An encoder's reader board must be held 0.6 mm from a magnetic ring that spins on a robot motor, and a drive board stands on the same support. The datum is a ledge at the motor's back, round a 48.97 mm boss 2 mm high, with three M2.5 threads, 6 mm deep, on a 56 mm circle at 30°, 140° and 250°. A brake, 48 mm across, fills the middle up to 12 mm, and its lead leaves sideways at 0°. Above it spins the 44 mm ring, whose top is at 18.5 mm. The reader is a disc of 63.97 mm, 1.6 mm thick, with a 34 mm hole. Three posts with M3 studs 6 mm long pass through it at 90°, 180° and 270° on a 57 mm circle and carry the drive board. Nothing may lie outside 70 mm diameter. Loads are small, but the gap must not drift; 900 are made yearly.

The gap sets the whole shape: from the ledge to the reader's seat must be 18.5 + 0.6 = 19.1 mm. I turn the carrier from 6061-T6 as one stiff ring over the brake, so a single length fixes it.

The lower part is 62 mm outside with a 49 mm bore, which fits the motor's boss with 0.03 mm of play and clears the brake by 0.5 mm all round. Above the brake it widens to 67 mm and closes in to 46 mm, 1 mm clear of the spinning ring. A recess, 64 mm wide and 1.6 mm deep, centres the reader and leaves it flush.

Three M2.5 × 20 screws go down through the wall, with 5 mm in the motor's threads. Their heads are sunk below the reader's seat, so the board lies flat over them. Three M3 threads between them take the posts, which clamp the reader. An 8 mm slot, 11 mm high, lets the brake's lead out.

The part in CadQuery (millimetres):

```python
"""Small encoder carrier. The motor's ledge, on which it stands, is at z = 23; z points away from the motor."""

import math
import cadquery as cq

D = 95
STACK_TOP_CLEARANCE = 0.5
BRAKE = (48, 10)
MOTOR_BACK = 25
CARRIER_Z = 23
CARRIER_FOOT = (62, 13)
CARRIER_PCD = 56
CARRIER_SCREW = (2.5, 20)
LEAD_IN = 0.5
LEAD_NOTCH = 8
RING_T = 1.5
READER_D = 64
READER_GAP = 0.6
HUB_FLANGE_T = 4.5
CARRIER_D, CARRIER_BORE, CARRIER_ANGLES, CARRIER_ENGAGED, CARRIER_SLOT_H = 67, 46, (30, 140, 250), 5, 11
POST_PCD = 57
POST_ANGLES = (90, 180, 270)
POST_THREAD_L = 5.5
BOARD_T = 1.6
METRIC = {2.5: (0.45, 2.9, 4.5, 2), 3: (0.5, 3.4, 5.5, 2.5)}

# sizes that follow from the others
BRAKE_TOP = MOTOR_BACK + BRAKE[1]
CARRIER_PILOT = BRAKE[0] + 1
CARRIER_GRIP = CARRIER_SCREW[1] - CARRIER_ENGAGED
RING_Z = BRAKE_TOP + STACK_TOP_CLEARANCE + HUB_FLANGE_T  # the seat of the motor's encoder ring
READER_Z = RING_Z + RING_T + READER_GAP


def polar(r, angle):
    return r * math.cos(math.radians(angle)), r * math.sin(math.radians(angle))


def at_angles(pcd, angles):
    return [polar(pcd / 2, angle) for angle in angles]


def chamfered(profile):
    """A profile's points, with each marked corner cut off."""
    points = []
    for k, (d, z, *cut) in enumerate(profile):
        if not cut:
            points.append((d, z))
            continue
        for other in (profile[k - 1], profile[(k + 1) % len(profile)]):
            share = cut[0] / math.hypot((other[0] - d) / 2, other[1] - z)
            points.append((d + (other[0] - d) * share, z + (other[1] - z) * share))
    return points


def turned(profile):
    """A solid of revolution about z, from (diameter, z) points."""
    points = [(d / 2, z) for d, z in chamfered(profile)]
    return cq.Workplane("XZ").polyline(points).close().revolve(360, (0, 0, 0), (0, 1, 0))


def tap_drill(m):
    return round(m - METRIC[m][0], 2)


def drill_depth(m, depth):
    return depth + 3 * METRIC[m][0]


def tapped_hole(m, length):
    """A drilled and tapped hole down from z = 0, with its point."""
    d, depth = tap_drill(m), drill_depth(m, length)
    return turned([(0, 0), (m, 0), (m, -length), (d, -length), (d, -depth),
                   (0, -depth - d / 2 * math.tan(math.radians(20)))])


def counterbore_d(m):
    return METRIC[m][2] + 0.5


def encoder_carrier_profile():
    """A stiff cup over the brake: centred on the motor, it centres the reader and sets its gap."""
    (foot, foot_h), top, roof = CARRIER_FOOT, READER_Z + BOARD_T, BRAKE_TOP + 1
    return [
        (CARRIER_PILOT, CARRIER_Z, 0.3),
        (foot, CARRIER_Z, LEAD_IN),
        (foot, CARRIER_Z + foot_h),
        (CARRIER_D, CARRIER_Z + foot_h, LEAD_IN),
        (CARRIER_D, top, 0.3),
        (READER_D, top, 0.3),
        (READER_D, READER_Z),
        (CARRIER_BORE, READER_Z, 0.3),
        (CARRIER_BORE, roof, LEAD_IN),
        (CARRIER_PILOT, roof),
    ]


def make_small_encoder_carrier():
    m = CARRIER_SCREW[0]
    reader_seat = cq.Workplane("XY", origin=(0, 0, READER_Z))
    part = (
        turned(encoder_carrier_profile())
        .copyWorkplane(reader_seat)
        .pushPoints(at_angles(CARRIER_PCD, CARRIER_ANGLES))
        .cboreHole(METRIC[m][1], counterbore_d(m), READER_Z - CARRIER_Z - CARRIER_GRIP)
    )
    post_hole = tapped_hole(3, POST_THREAD_L)
    for x, y in at_angles(POST_PCD, POST_ANGLES):
        part = part.cut(post_hole.translate((x, y, READER_Z)))
    # for the brake's lead
    notch = cq.Workplane("XY", origin=(0, 0, CARRIER_Z)).box(
        D / 2, LEAD_NOTCH, CARRIER_SLOT_H, centered=(False, True, False)
    )
    return part.cut(notch)


result = make_small_encoder_carrier()
```
